Design the control panel's front for a water bath, 3,000 a year, splashed and in air below 50 °C.

Positions (x, y) are from its centre; depths from the steel wall's outer face. The wall has a 190 × 68 cut-out centred at (-2, 0) and screw holes at (±101, ±38).

A circuit board lies flush with that face, screwed at x -91 and -31, y -20 and 4. Its key buttons, at x -74 and -48.5, y -12 and -28, end 9.5 out, under a 211 × 85 film with keys raised 0.5. The display window is 50 × 19 at (-55.5, 21). A tinted window 0.5 thick, 76 × 39 at (-61, 15.5), is glued behind the film. Light pipes, 3 mm, go at (-74, 0), (-48.5, 0), (-91.5, 26.5) and (-91.5, 14.5).

A thermostat mounts 14.5 behind the face at (20.5, -9), with M4 screws 28 apart; its 20 mm knob spans 5 behind to 12 out. Snap-in parts for 2.5 mm walls: an 8 mm lamp at (20.5, 14) and a 22 × 28.7 rocker at (61.5, -2). Flame-retardant material is required.

So many seats at different depths in one part call for injection moulding. Flame-retardant ABS suits air below 50 °C. The snap-in parts set the wall at 2.5 mm, and I keep it nearly even throughout.

The frame is 218 × 92 and 10 mm high, with sides sloped 10 degrees to leave the mould. Its face lies 9.2 mm out, inside a low rim that guards the film's edge. The raised keys then sit 0.2 mm above their buttons. A dish 0.3 mm deep round each button hole gives the film room to bend. The switches stop the finger: after their 0.25 mm stroke the buttons still stand 0.35 mm above the dish.

Knob, lamp and rocker sit in a 92 × 58 pocket, 16.5 mm deep. The knob stands only 2 mm above the rim, so it is hard to knock. Two wider bosses behind the pocket carry the thermostat, with countersinks in the pocket's floor.

Eight 6 mm bosses take tapping screws from behind, four for the board and four for the wall, so none of these screws shows in front.

The model, in CadQuery:

```python
"""Bezel. The origin lies on the steel wall's outer face, 21 left of the front's centre and 57 below it; z points outward."""

from math import radians, tan
import cadquery as cq

CLEAR_M4 = 4.5
BEZEL_AT, BEZEL_L, BEZEL_W, BEZEL_H, BEZEL_TAPER, BEZEL_T, BEZEL_RIM = (21, 57), 218, 92, 10, 10, 2.5, 2
BEZEL_LAND, FILM, FILM_PLAY, FACE_H = 1.6, 0.5, 0.2, 9.2
OVERLAY = (211, 85, 2)
POCKET_AT, POCKET, FLOOR_H = (63, 57), (92, 58, 4), -6.5
SPINDLE_HOLE = 10
LAMP_HOLE = 8.2
DISPLAY_AT, DISPLAY = (-34.5, 78), (50, 19, 1)
FILTER_AT, FILTER = (-40, 72.5), (76, 39, 2)
KEYS = [(x, y) for y in (45, 29) for x in (-53, -27.5)]
KEY_D = 13
KEY_HOLE = 4.5
KEY_DISH = 0.3
LAMPS = [(-53, 57), (-27.5, 57), (-70.5, 83.5), (-70.5, 71.5)]
PIPE_D = 3
PIPE_HEAD = (4, 0.6)
KNOB_AT, PILOT_AT, ROCKER_AT, ROCKER_CUT = (41.5, 48), (41.5, 71), (82.5, 55), (22, 28.7)
THERMOSTAT_H = -14.5
THERMOSTAT_SPAN = 28
THERMOSTAT_SCREWS = [(KNOB_AT[0] + s * THERMOSTAT_SPAN / 2, KNOB_AT[1]) for s in (-1, 1)]
BEZEL_SCREWS = [(BEZEL_AT[0] + x, BEZEL_AT[1] + y) for x in (-101, 101) for y in (-38, 38)]
BOARD_SCREWS = [(x, y) for x in (-70, -10) for y in (37, 61)]
BOSS_D = 6
PILOT_HOLE = 2.4
PILOT_DEPTH = 7.5


def rounded(length, width, corner, out=0):
    return cq.Sketch().rect(length + 2 * out, width + 2 * out).vertices().fillet(corner + out)


def at(place, z):
    return cq.Workplane("XY", origin=(*place, z))


def cones(places, z, bottom, top, height):
    cone = cq.Solid.makeCone(bottom, top, height)
    return at((0, 0), z).pushPoints(places).eachpoint(lambda loc: cone.moved(loc), True)


def roots(part, z):
    """Edges within the largest face at z: the feet of bosses and walls, and the button holes."""
    faces = part.faces("|Z").filter(lambda f: abs(f.Center().z - z) < 1e-4).vals()
    face = max(faces, key=lambda f: f.Area())
    return [edge for wire in face.innerWires() for edge in wire.Edges()]


def pocket_form(out):
    sections = [
        rounded(*POCKET, out - (BEZEL_H - z) * tan(radians(5))).moved(cq.Location(cq.Vector(0, 0, z)))
        for z in (BEZEL_H - out, FLOOR_H - out)
    ]
    return at(POCKET_AT, 0).placeSketch(*sections).loft(ruled=True).faces("<Z").edges().fillet(0.8 + out)


def bezel_room():
    return (
        at(BEZEL_AT, 0)
        .placeSketch(rounded(BEZEL_L, BEZEL_W, 5, -BEZEL_T))
        .extrude(FACE_H - BEZEL_T, taper=BEZEL_TAPER)
        .faces(">Z")
        .edges()
        .fillet(0.8)
    )


back, floor = FACE_H - BEZEL_T, FLOOR_H - BEZEL_T
outline = rounded(BEZEL_L, BEZEL_W, 5)
bezel = (
    at(BEZEL_AT, BEZEL_LAND)
    .placeSketch(outline)
    .extrude(BEZEL_H - BEZEL_LAND, taper=BEZEL_TAPER)
    .union(at(BEZEL_AT, BEZEL_LAND).placeSketch(outline).extrude(-BEZEL_LAND))
    .faces(">Z")
    .edges()
    .fillet(1)
    .cut(bezel_room())
    .union(pocket_form(BEZEL_T))
    .cut(pocket_form(0))
)

# the overlay's recess, inside a rim
rim = at(POCKET_AT, FACE_H).placeSketch(rounded(*POCKET, BEZEL_RIM)).extrude(BEZEL_H)
overlay = at(BEZEL_AT, FACE_H).placeSketch(rounded(*OVERLAY, FILM_PLAY)).extrude(BEZEL_H).cut(rim)
bezel = bezel.cut(overlay)
bezel = bezel.cut(at(FILTER_AT, FACE_H - FILM).placeSketch(rounded(*FILTER, FILM_PLAY)).extrude(FILM))

bezel = (
    bezel.copyWorkplane(at((0, 0), FACE_H))
    .pushPoints(KEYS)
    .cboreHole(KEY_HOLE, KEY_D + 2, KEY_DISH, BEZEL_T)
)

# bosses
screws = BEZEL_SCREWS + BOARD_SCREWS
bezel = (
    bezel.union(cones(screws, 0, BOSS_D / 2, BOSS_D / 2 + 0.1, back))
    .cut(cones(screws, 0, PILOT_HOLE / 2 + 0.05, PILOT_HOLE / 2 - 0.05, PILOT_DEPTH))
    .union(cones(THERMOSTAT_SCREWS, THERMOSTAT_H, 4.5, 4.7, floor - THERMOSTAT_H))
    .cut(cones(THERMOSTAT_SCREWS, THERMOSTAT_H, CLEAR_M4 / 2 + 0.15, CLEAR_M4 / 2, FLOOR_H - THERMOSTAT_H))
    .cut(cones(THERMOSTAT_SCREWS, FLOOR_H - 4.6, 0, 4.6, 4.6))  # countersinks in the pocket's floor
)
bezel = bezel.newObject(roots(bezel, back) + roots(bezel, floor)).fillet(0.6)

bezel = (
    bezel.copyWorkplane(at((0, 0), FACE_H - FILM))
    .pushPoints(LAMPS)
    .cboreHole(PIPE_D, PIPE_HEAD[0] + 0.2, PIPE_HEAD[1], BEZEL_T)
)

display = at(DISPLAY_AT, 0).placeSketch(rounded(*DISPLAY, 1)).extrude(2 * BEZEL_H, both=True)
pocket_holes = (
    cq.Workplane("XY")
    .moveTo(*KNOB_AT)
    .circle(SPINDLE_HOLE / 2)
    .moveTo(*PILOT_AT)
    .circle(LAMP_HOLE / 2)
    .moveTo(*ROCKER_AT)
    .rect(*ROCKER_CUT)
    .extrude(2 * BEZEL_H, both=True)
)

result = bezel.cut(display).cut(pocket_holes)
```
